This is the floor of a small four-rotor racing aircraft, and everything else is fixed to it. Datum: centre of the four rotors, x left, y aft, in mm.

- Four arms lie against its underside. M3 screws pass at (±24, ±11.5) and (±6.5, ±4.6). Each arm takes 8 N of lift, 110 mm from the datum.
- A second plate lies on top. Four button heads, 5.7 across and 1.65 high, hang from it at (±15.25, ±15.25), directly above the arms.
- Six 5 mm posts stand on M3 screws at (±14.5, -67.5), (±14.5, -26) and (±15, 60). Together they bring 12 N.
- Two upright camera plates, 1.5 thick, locate by 4 mm wide tabs at x ±14.5, y -62 and -31.5.
- A cable tie at y 51 holds a 21.6 wide transmitter on top, centred at x -1.2, and a radio receiver below. Three thin leads rise from the receiver near y 35.
- It must be cheap and light, and must not screen the receiver's aerial or short bare joints. Damp grass.
- 2,000 a year.

A flat plate does all of this, so it is routed from sheet. Phenolic laminate is cheap, light and insulating, and lets radio through; carbon laminate would be stiffer but fails on price and on the aerial.

The thickness is 2 mm. The hanging screw heads sit in 6 mm holes and end 0.35 mm above the arms, so the two plates and the arms still clamp flat.

The outline is 137.5 mm long and about 37 mm wide, enough for the posts. It widens to 56 mm only at the arm screws, with about 4 mm of plate round each outer screw's centre.

Tab slots are 1.7 × 4.2 mm, 0.2 mm over the tabs, with relieved ends because a round cutter can't leave square corners. Two 4.6 × 4 mm holes pass the tie. The rear one of three 20 × 6 mm windows lets the receiver's leads through.

The part in FreeCAD (millimetres):

```python
"""Main deck."""

import math

import FreeCAD as App
import Part
from FreeCAD import Vector

QUADRANTS = [(-1, 1), (-1, -1), (1, 1), (1, -1)]  # rotors 1 to 4: rear right, front right, rear left, front left
M3_CLEAR = 3.2
STACK_HEAD_HOLE = 6
OUTER_BOLT = (24, 11.5)
INNER_BOLT = (6.5, 4.6)  # under the boards, so it goes in from below
STACK = 30.5  # standard flight controller hole square
DECK_T = 2
SIDE_T = 1.5
DECK_HALF, TAIL_HALF, NOSE_Y, TAIL_Y = 18.3, 17.3, -74, 63.5
LOBE_R, WAIST_X, CENTRE_END = 4.3, 16, 19.5
SIDE_X, FRONT_POST_Y, MID_POST_Y, REAR_POST = 14.5, -67.5, -26, (15, 60)
POSTS = [(s * x, y) for x, y in ((SIDE_X, FRONT_POST_Y), (SIDE_X, MID_POST_Y), REAR_POST) for s in (-1, 1)]
EAR_R = 3.5
TAB_W, TAB_YS, TAB_PLAY, RELIEF_D = 4, (-62, -31.5), 0.2, 1.1
TIE_X = 12
TIE_Y = 51
FLOOR_SLOT_Y, FLOOR_SLIT_Y, FLOOR_WINDOW_YS = -66.5, -54, (-35, 24, 36.5)
Z_AXIS = Vector(0, 0, 1)


def around(x, y):
    return [(sx * x, sy * y) for sx, sy in QUADRANTS]


def both(x, y):
    return [(-x, y), (x, y)]


def line(a, b):
    return Part.LineSegment(a, b).toShape()


def arc(a, b, c):
    return Part.Arc(a, b, c).toShape()


def rounded_outline(corners):
    """A face from corners (x, y, radius)."""
    points = [Vector(x, y, 0) for x, y, r in corners]
    arcs = []
    for i, (x, y, r) in enumerate(corners):
        p = points[i]
        u = (points[i - 1] - p).normalize()
        v = (points[(i + 1) % len(points)] - p).normalize()
        half_angle = u.getAngle(v) / 2
        setback = r / math.tan(half_angle)
        middle = p + (u + v).normalize() * (r / math.sin(half_angle) - r)
        arcs.append((p + u * setback, middle, p + v * setback))
    edges = []
    for i, (start, middle, end) in enumerate(arcs):
        edges.append(arc(start, middle, end))
        edges.append(line(end, arcs[(i + 1) % len(arcs)][0]))
    return Part.Face(Part.Wire(edges))


def symmetric(half):
    """Corners of the +x half, front to rear, and their mirror image."""
    return half + [(-x, y, r) for x, y, r in reversed(half)]


def rounded_rectangle(w, h, r):
    return rounded_outline(symmetric([(w / 2, -h / 2, r), (w / 2, h / 2, r)]))


def slot_overall(w, h):
    """A round-ended slot along x."""
    x, r = (w - h) / 2, h / 2
    return Part.Face(Part.Wire([
        line(Vector(-x, -r, 0), Vector(x, -r, 0)),
        arc(Vector(x, -r, 0), Vector(x + r, 0, 0), Vector(x, r, 0)),
        line(Vector(x, r, 0), Vector(-x, r, 0)),
        arc(Vector(-x, r, 0), Vector(-x - r, 0, 0), Vector(-x, -r, 0)),
    ]))


def dog_bone(w, h):
    """A slot for a tab, its corners relieved for the cutter."""
    x, y, r = w / 2, h / 2, RELIEF_D / 2
    reach = 0.4  # of the reliefs past each side
    yc = y - r
    d = math.sqrt(r ** 2 - (r - reach) ** 2)
    half = [
        line(Vector(-x, y, 0), Vector(x, y, 0)),
        line(Vector(x, y, 0), Vector(x, yc + d, 0)),
        arc(Vector(x, yc + d, 0), Vector(x + reach, yc, 0), Vector(x, yc - d, 0)),
        line(Vector(x, yc - d, 0), Vector(x, -yc + d, 0)),
        arc(Vector(x, -yc + d, 0), Vector(x + reach, -yc, 0), Vector(x, -yc - d, 0)),
        line(Vector(x, -yc - d, 0), Vector(x, -y, 0)),
    ]
    return Part.Face(Part.Wire(half + [e.rotated(Vector(0, 0, 0), Z_AXIS, 180) for e in half]))


def arm_lobes():
    """Corners of the +x edge where a plate reaches over the two arm roots."""
    x, y = OUTER_BOLT
    rear = [(x + LOBE_R + 1.4, y - 0.8, 4), (x + 1, y + LOBE_R + 1.3, 4)]
    return [(a, -b, r) for a, b, r in reversed(rear)] + [(WAIST_X - 1, 0, 3)] + rear


def cutters(face, places):
    """The face extruded through the deck at each place."""
    solid = face.extrude(Vector(0, 0, DECK_T))
    return [solid.translated(Vector(x, y, 0)) for x, y in places]


nose = [(4.5, NOSE_Y + 2, 3), (8, NOSE_Y, 3), (DECK_HALF, NOSE_Y, 5), (DECK_HALF, -CENTRE_END, 3)]
tail = [(TAIL_HALF, CENTRE_END + 0.5, 3), (TAIL_HALF, REAR_POST[1] - 4, 2), (REAR_POST[0] + EAR_R, REAR_POST[1] - 2, 2),
        (REAR_POST[0] + EAR_R, TAIL_Y, EAR_R)]
deck = rounded_outline(symmetric(nose + arm_lobes() + tail)).extrude(Vector(0, 0, DECK_T))

holes = [Part.makeCylinder(M3_CLEAR / 2, DECK_T, Vector(x, y, 0))
         for x, y in around(*OUTER_BOLT) + around(*INNER_BOLT) + POSTS]
holes += [Part.makeCylinder(STACK_HEAD_HOLE / 2, DECK_T, Vector(x, y, 0))
          for x, y in around(STACK / 2, STACK / 2)]  # room for the heads of the stack's screws
holes += cutters(dog_bone(SIDE_T + TAB_PLAY, TAB_W + TAB_PLAY), [p for y in TAB_YS for p in both(SIDE_X, y)])
holes += cutters(dog_bone(1.6, 7).rotated(Vector(0, 0, 0), Z_AXIS, 90), [(0, FLOOR_SLOT_Y)])
holes += cutters(slot_overall(10, 3).rotated(Vector(0, 0, 0), Z_AXIS, 90), [(0, FLOOR_SLIT_Y)])
holes += cutters(rounded_rectangle(20, 6, 2), [(0, y) for y in FLOOR_WINDOW_YS])
holes += cutters(rounded_rectangle(4.6, 4, 1.1), both(TIE_X, TIE_Y))  # for the transmitter's tie

result = deck.cut(holes)
Part.show(result)
```
